A prosthetic hand's thumb, a 3 mm aluminium plate with a 6.2 mm hole, swings 43 degrees on a fixed brass journal of 4.96 mm and has to be kept at its distance from the side plate and from rocking. With the side plate's inner face as zero, the thumb lies from 3.5 to 6.5 mm and the journal runs from 0 to a collar at 6.65 mm; about 0.15 mm of end play is wanted at each side. A link beside the thumb, centred at 8.15 mm, pushes on it with 300 N at full grip and up to 1,270 N if the thumb is wrenched; expect grease and sweat, and 1,200 pieces a year.

The link pushes beside the thumb, so it rocks the thumb on its journal. The 3 mm plate alone would see an edge pressure of 0.95 N m / (5 × 3² / 6 mm³) = 126 MPa, besides the direct load.

I add a flanged hub that is pressed through the thumb and carries on to the side plate, with one 5.00 mm bore of 6.35 mm length. The same push now gives 1.45 N m / (5 × 6.35² / 6 mm³) = 43 MPa. A full wrench is about four times that and may mark the brass at its edge.

The flange is 8 mm across and 3.35 mm thick, which fills the gap to the plate but for 0.15 mm of play. The hub is 6.22 mm, 0.02 mm tight in the thumb's hole, and ends flush with its far face.

Stainless 303 turns well, resists sweat fairly well and runs on greased brass. Bore and hub are finished in one chucking, so the thumb swings true.

CAD program (build123d, mm):

```python
"""Thumb spacer. z = 0 is the thumb's face toward the side plate, 3.5 mm from that plate's inner face; z points away from the plate."""

from build123d import *

PLATE = 3  # side plates, digits and link
SIDE_PLAY = 0.3
BREAK = 0.15  # lead-in chamfers on small pieces
FAR_IN = 20.5
THUMB_Y = 17
PIVOT_FLANGE_D = 8
THUMB_BORE = 5
THUMB_HUB_D, THUMB_HUB_PRESS = 6.2, 0.02  # the spacer is pressed into the thumb, and doubles its bearing's length


def half_section(*points):
    """Half the section of a round piece, (radius, z)."""
    with BuildSketch(Plane.XZ) as sketch:
        Polygon(*points, align=None)
    return sketch.sketch


def flanged_section(bore, outside, length, flange_d, flange_t):
    """A flanged bush; the flange lies under z = 0."""
    return ([(outside / 2 - BREAK, length), (outside / 2, length - BREAK), (outside / 2, 0), (flange_d / 2, 0), (flange_d / 2, -flange_t)],
            [(bore / 2 + BREAK, length), (bore / 2, length - BREAK), (bore / 2, -flange_t)])


def lathe_section(outer, inner=None):
    """Joins the outer and inner line of a turned piece, which both start at the same end."""
    return half_section(*outer, *(inner or [(0, outer[0][1]), (0, outer[-1][1])])[::-1])


THUMB_SPACER = flanged_section(THUMB_BORE, THUMB_HUB_D + THUMB_HUB_PRESS, PLATE, PIVOT_FLANGE_D, FAR_IN - THUMB_Y - SIDE_PLAY / 2)

with BuildPart() as spacer:
    revolve(lathe_section(*THUMB_SPACER), Axis.Z)

result = spacer.part
```
